- Throws cutting water off a spindle shaft at 60,000 rpm, and offers metal that can be removed to balance the shaft's front end.
- Shaft seat: 17.05 mm across and 9.5 mm long, ending at a shoulder. Datum: the seat's front end; distances run rearward.
- The blade mount turns with the shaft, 1 mm ahead of the datum.
- Fixed cover: 19.6 mm bore from 1 to 3.2 mm, then 26 mm.
- Fixed bearing pad: 26 mm bore from 4 mm on. It is slid over the flinger after balancing.
- The flinger must stay tight when warm; the shaft is steel.
- Water and slurry in front, outgoing air from behind.
- Annual need: 300.

Once balanced, the shaft shouldn't lose this ring again, so the pad has to pass over it. That caps the rim: 25.4 mm leaves 0.3 mm all round in the 26 mm bore. The 19 mm hub leaves the same gap in the cover, and the step between them at 3.5 mm makes the air and water turn a corner.

The rim is 6 mm long with 4.2 mm of wall, which gives the balancing drill something to remove.

Aluminium keeps the overhung mass low. It grows more than the steel shaft, so the fit matters: an H7 bore of 17 mm on a 17.05 mm seat is 0.032 to 0.05 mm tight. Speed opens it by about 0.004 mm (16 MPa at the bore / 69 GPa x 17 mm), and 40 K of warming by about 0.009 mm.

Bore and hub are turned in one holding so that they run true.

The part in CadQuery (millimetres):

```python
"""Flinger."""

import cadquery as cq

EDGE = 0.3
THRUST_BORE_D = 26
FLINGER_HUB_D, FLINGER_HUB_L, FLINGER_RIM_L, FLINGER_SEAT_D, SEAL_GAP = 19, 3.5, 6, 17, 0.3
FLINGER_D = THRUST_BORE_D - 2 * SEAL_GAP

hub = (
    cq.Workplane("ZX")
    .circle(FLINGER_HUB_D / 2)
    .extrude(FLINGER_HUB_L)
    .faces("<Y")
    .edges()
    .chamfer(EDGE)
)
rim = (
    cq.Workplane("ZX", origin=(0, FLINGER_HUB_L, 0))
    .circle(FLINGER_D / 2)
    .extrude(FLINGER_RIM_L)
    .edges("%CIRCLE")
    .chamfer(EDGE)
)

result = (
    hub.union(rim)
    .faces(">Y")
    .workplane(origin=(0, 0, 0))
    .hole(FLINGER_SEAT_D)
    .edges(cq.selectors.RadiusNthSelector(0))
    .chamfer(EDGE)
)
```
